An infrared sensor on the front of a litter box notices an approaching cat, and it needs a window that looks black yet lets its light through. The panel has an opening 30.3 × 11.3 mm with round ends, and the window should lie flush in it. The panel leans back by about 0.6 mm over the opening's height. A flat, upright carrier plate lies 4.5 mm behind the panel's face, measured at the opening's middle, with a slot of 27.2 × 8.2 mm in line with the opening. Through that slot a rubber insert, 27.1 × 8.1 mm, reaches forward to within 0.8 mm of the panel's face while it is free; the window must press it back by 0.2 mm, so that it shuts the sensor's lamp off from its receiver. Paws touch the window and owners wipe it. We need 50,000 a year.

I choose polycarbonate in a black grade that passes infrared: it hides the electronics and stands knocks and wiping. The shape is a small cap, 30 × 11 mm and 4.5 mm deep, so that its face comes flush at mid-height while its rim stands on the carrier plate, where it is glued. That leaves about 0.2 mm all round in the panel's opening. The face is upright and the panel leans, so the window stands about 0.3 mm proud at its top edge and lies as much too deep at its bottom edge. That is not flush, and the part must change: its outer face has to lean back by 3 degrees with the panel, while the inner face stays upright and so still presses evenly on the insert. The face is then 1 mm thick at mid-height, about 0.7 mm at the top and 1.3 mm at the bottom, and a small nick in the rim's outer edge must show which way up the window goes.

The face is 1 mm thick, which keeps the path through the plastic short and presses the rubber insert back by its 0.2 mm. The glue has to hold against that push, so it must set before the insert goes in. The side wall is 1.3 mm, giving the glue a land of that width round the plate's slot. Inside, the cap measures 27.4 × 8.4 mm at the rim, so the insert enters freely.

One degree of draft lets the cap leave the mould. The gate is on the hidden rim, so no mark shows in front, and a 0.5 mm radius softens the inner corner.

The part in build123d (millimetres):

```python
"""Sensor window. It is built forward from the carrier plate: its rim is at z = 0, its face at z = 4.5."""

from build123d import *

BASE_W = 236
BASE_FRONT = 227
FRONT_N = 3
PANEL_DEEP = 1.3
WINDOW_W = 30
WINDOW_H = 11
GUIDE_FRONT = -220.5
CUT = Mode.SUBTRACT


def level(edges, axis, at):
    """Those of the edges that lie wholly in the plane across the axis at that place."""
    return ShapeList(edge for edge in edges if all(abs((edge @ t).dot(axis.direction) - at) < 0.001 for t in (0, 0.3, 0.5, 1)))


def key_face(x):
    """The y of the panel's face, at x from the window's middle."""
    return -(BASE_FRONT - 0.7 - PANEL_DEEP) * (1 - abs(x / (BASE_W - 5.3)) ** FRONT_N) ** (1 / FRONT_N)


deep = GUIDE_FRONT - key_face(0)
with BuildPart() as window:
    with BuildSketch():
        SlotOverall(WINDOW_W, WINDOW_H)
    extrude(amount=deep, taper=1)
    with BuildSketch():
        SlotOverall(WINDOW_W - 2.6, WINDOW_H - 2.6)
    extrude(amount=deep - 1, taper=1, mode=CUT)
    fillet(level(window.edges(), Axis.Z, deep - 1), 0.5)

result = window.part
```
